When a pipetting head unlocks its disposable tip, a small sprung sleeve has to push the tip off.

- Datum: rim of the locked tip, z = 0. The rim is 7.8 outside and 6.1 inside.
- It slides on a steel tube, 4 mm outside.
- A collar on that tube, 6 mm outside, must catch it at the end of its stroke. The collar's top is at z = 2.5 with the tip locked and 4 when unlocked.
- Spring above: 5.8 outside, 23 free, 0.09 N/mm, solid at 4. Its upper seat is at z = 25.9 locked, 27.4 unlocked.
- Push at least 1 N on the locked tip and 0.5 N to the end of the stroke. Stroke with the tip unlocked: at least 3.
- Neighbouring heads stand 9 mm away.
- Runs dry, thousands of cycles. Make 600 a year.

Dry sliding on steel points to acetal, turned and drilled from rod. At 600 a year that needs no mould.

The length sets the spring. At 16 mm the spring is squeezed to 9.9, so it pushes with 13.1 x 0.09 = 1.2 N. At the end of the stroke it is 15.9 long and still gives 0.6 N.

The lower bore is 6.1, the same as the tip's rim, and 8.5 deep. It passes over the 6 mm collar, and its floor lands on the collar's top after 4.5 mm with the tip unlocked. The collar always stands at least 2.5 deep in this bore with only 0.05 of play all round, so it guides the sleeve's lower end. The upper bore is 4.3, has 0.15 all round on the tube, and steadies the top. The outside is 7.8, so the sleeve bears on the whole rim and leaves 1.2 to its neighbour. The thinnest wall is 0.85. A 0.5 chamfer breaks the top edge and leaves a flat for the spring.

The model, in CadQuery:

```python
"""Ejector. Its spring pushes it down on to the stop collar, and the tip off, once the tip is unlocked."""

import cadquery as cq

EJECTOR_L = 16

result = (
    cq.Workplane("XY")
    .circle(7.8 / 2)
    .extrude(EJECTOR_L)
    .faces(">Z")
    .chamfer(0.5)
    .faces(">Z")
    .workplane()
    .hole(4.3)
    .faces("<Z")
    .workplane()
    .hole(6.1, 8.5)
)
```
